- Presses on an aluminium beam to lock a sliding stroke stop, without marking the beam.
- Datum: beam underside z = 0, beam centreline, middle of the stop's length.
- Beam: 26 mm wide, all four long edges bevelled 3 mm at 45°; the ring bears on the upper two.
- Stop: a ring round the beam, 36 mm long, with a window 28 mm wide and its floor at z = -7.
- Clamping stud: M6, from below at the middle, about 3 kN. Released, the pad must stay in place and slide.
- Two screw heads under the beam, 5.5 mm across and 3 mm high, end its travel.
- The joint must hold 520 N along the beam.
- Oil mist; 300 a year.

A stud pressed straight on the beam would dent its thin floor, so the pad takes the force to the bevels, where the beam has its corners. It is a shallow V-block the full 36 mm length of the ring and 25 mm wide, which leaves 1.5 mm a side in the window.

The floor stays 0.5 mm off the beam, so only the 45° flanks touch. Each bears on about 100 mm² with 2.1 kN, or 21 N/mm². With the ring pressing equally on the upper bevels, four faces at a friction of 0.15 hold about 1.3 kN, against 520 N.

C45 stands the stud's point load. The stud sits in a dimple 6.5 mm wide and 2 mm deep, which keeps the pad captive when loose. The pad's ends meet the screw heads. It is sawn from flat bar and milled.

CAD program (build123d, mm):

```python
"""Stop pad. x runs along the beam from one end of the stop, not from its middle; z = 0 is the beam's underside. The clamping stud keeps it in place."""

from build123d import *

Z = Vector(0, 0, 1)
STANDING = (Align.CENTER, Align.CENTER, Align.MIN)
ARM_WIDE = 26
ARM_BEVEL = 3
STOP_LONG = 36
STOP_PAD, PAD_UNDER, PAD_GAP, STOP_DIMPLE = (25, 8), 6, 0.5, (6.5, 2)  # a V-block that takes the stud's force to the beam's bevels


def facing(at, way, across=None):
    """A place whose z points along way."""
    return Plane(Vector(at), x_dir=across, z_dir=way).location


def block(xs, ys, zs, mode=Mode.ADD):
    with Locations((sum(xs) / 2, sum(ys) / 2, sum(zs) / 2)):
        Box(abs(xs[1] - xs[0]), abs(ys[1] - ys[0]), abs(zs[1] - zs[0]), mode=mode)


def boss(d, at, way, length, mode=Mode.ADD):
    with Locations(facing(at, way)):
        Cylinder(d / 2, length, align=STANDING, mode=mode)


def bore(d, at, way, depth, lead_in=0):
    """A flat-bottomed or through hole."""
    boss(d, at, way, depth, Mode.SUBTRACT)
    if lead_in:
        with Locations(facing(at, way)):
            Cone(d / 2 + lead_in, d / 2, lead_in, align=STANDING, mode=Mode.SUBTRACT)


PAD_FLOOR = ARM_WIDE / 2 - ARM_BEVEL - PAD_GAP  # half the width of the V-block's floor

with BuildPart() as pad:
    block((0, STOP_LONG), (-STOP_PAD[0] / 2, STOP_PAD[0] / 2), (-PAD_UNDER, STOP_PAD[1] - PAD_UNDER))
    with BuildSketch(Plane.YZ):
        with Locations((0, -PAD_GAP)):
            Polygon((-PAD_FLOOR, 0), (PAD_FLOOR, 0), (PAD_FLOOR + ARM_BEVEL, ARM_BEVEL), (-PAD_FLOOR - ARM_BEVEL, ARM_BEVEL), align=None)
    extrude(amount=STOP_LONG, mode=Mode.SUBTRACT)
    bore(STOP_DIMPLE[0], (STOP_LONG / 2, 0, -PAD_UNDER), Z, STOP_DIMPLE[1])

result = pad.part
```
